A machine's supply cables arrive in a hose, whose square flange stands off the base's end plate. Four of these parts keep the distance.

- Gap between end plate and flange: 30 mm.
- An 8 mm bolt passes through each one, at 40 mm to either side of the hose axis in both directions.
- A rubber grommet of 80 mm diameter lies in the gap on the same axis and must stay free.
- The flange is 110 mm square.
- Each bolt clamps with about 10 kN; somebody may tug the hose with 200 N.
- Dusty workshop air, near the floor.
- 240 a year.

This is a compression sleeve, so I saw it from S235 tube and zinc plate it against rust near the floor. The length is the gap, 30 mm, with square ends.

The bore is 9 mm, normal clearance for an 8 mm bolt. The outside is 16 mm. That leaves π/4 x (16² - 9²) = 137 mm² of steel, and 10 kN of clamping presses it with 73 MPa, about a third of yield. The bolts therefore stay tight when the hose is tugged.

Each bolt lies 56.6 mm from the hose axis. With 8 mm of sleeve radius and 40 mm of grommet radius, 8.6 mm remain between them. The sleeve also stays 7 mm inside the flange's edges.

The model, in CadQuery:

```python
"""Conduit spacer."""

import cadquery as cq

CLEARANCE = {3: 3.2, 4: 4.5, 5: 5.5, 6: 6.6, 8: 9, 10: 11, 16: 17.5}
GLAND_OFF = 30
SPACER_D = 16


def round_tube(d, bore, length):
    return cq.Workplane("XY").circle(d / 2).circle(bore / 2).extrude(length)


def make_conduit_spacer():
    return round_tube(SPACER_D, CLEARANCE[8], GLAND_OFF)


result = make_conduit_spacer()
```
